- Fixed ring gear of the first planetary stage in a hand drill. It takes the stage's reaction torque into the gearbox case.
- Datum: the washer face behind the ring, z = 0, on the gear axis.
- Four planets run inside it: 16 teeth, module 0.6, 20 degrees, centres at 10.2 mm radius, from z = 0.2 to 5.2. They circle an 18-tooth sun.
- The nylon case has a bore of 38.6 mm and two opposite slots, 4.16 mm wide at their narrowest, open to the outside, where the housing round the case has a 42 mm bore. The slots end at z = 5.3.
- A turning carrier starts at z = 5.4.
- Reaction torque: up to 8 N m in short peaks, both ways.
- Greased, warm from the motor next door.
- 300,000 a year.

An 18-tooth sun and 16-tooth planets call for 18 + 2 × 16 = 50 internal teeth. At this volume I press the ring from steel powder, sinter and harden it: the die makes teeth and keys in one stroke, with no machining after.

Two keys, 4 mm wide and 41.6 mm across their ends, stand in the slots. At 8 N m each carries about 200 N. Roughly 1 × 5.3 mm of flat flank bears on the nylon, so the pressure is near 38 MPa, acceptable for short peaks. The round part is 38.2 mm, loose in the bore, so the case doesn't squeeze the gear.

The ring is 5.3 mm long. That covers the 5 mm planets and fills the space between washer and slot ends, so nothing else has to hold it axially. Behind the tooth roots at least 3.3 mm of wall remains. The roots are rounded R0.24, which lowers the stress there and spares the press punch sharp corners.

CAD program (CadQuery, mm):

```python
"""First ring."""

from math import acos, cos, hypot, pi, radians, sin, tan
import cadquery as cq

MODULE = 0.6
RING = 50
BACKLASH = 0.1
ROOT_R = 0.24
RING_L = (5.3, 6, 9)
REAR_BORE = 38.4
REAR_D = 42
KEY_W = 4


def polar(r, angle):
    return r * cos(radians(angle)), r * sin(radians(angle))


def gear(teeth):
    """Involute teeth, 20 degrees, with rounded roots: the opening of a ring gear."""
    pitch, step = MODULE * teeth / 2, 360 / teeth
    base, tip = pitch * cos(radians(20)), pitch + MODULE * 1.25
    root = pitch - MODULE * 0.75

    def involute(r):
        a = acos(base / r)
        return tan(a) - a

    def half(r):
        return step / 4 + (BACKLASH / 4 / pitch + involute(pitch) - involute(r)) * 180 / pi

    outline = cq.Workplane("XY")
    for k in range(teeth):
        at = step * (k + 0.5)
        start = polar(root, at - half(root))
        outline = outline.lineTo(*start) if k else outline.moveTo(*start)
        outline = (
            outline
            .threePointArc(polar(pitch, at - half(pitch)), polar(tip, at - half(tip)))
            .lineTo(*polar(tip, at + half(tip)))
            .threePointArc(polar(pitch, at + half(pitch)), polar(root, at + half(root)))
        )
    face = cq.Face.makeFromWires(outline.close().val())
    return face.fillet2D(ROOT_R, [v for v in face.Vertices() if hypot(v.X, v.Y) > tip - 0.01])


def keyed_disc(height):
    """The disc that is keyed in the two slots of the rear case."""
    key = cq.Workplane("XY").rect(KEY_W, REAR_D - 0.4).extrude(height).edges("|Z").fillet(0.5)
    return cq.Workplane("XY").circle(REAR_BORE / 2 - 0.1).extrude(height).union(key)


opening = cq.Solid.extrudeLinear(gear(RING), cq.Vector(0, 0, RING_L[0]))

result = keyed_disc(RING_L[0]).cut(cq.Workplane(obj=opening))
```
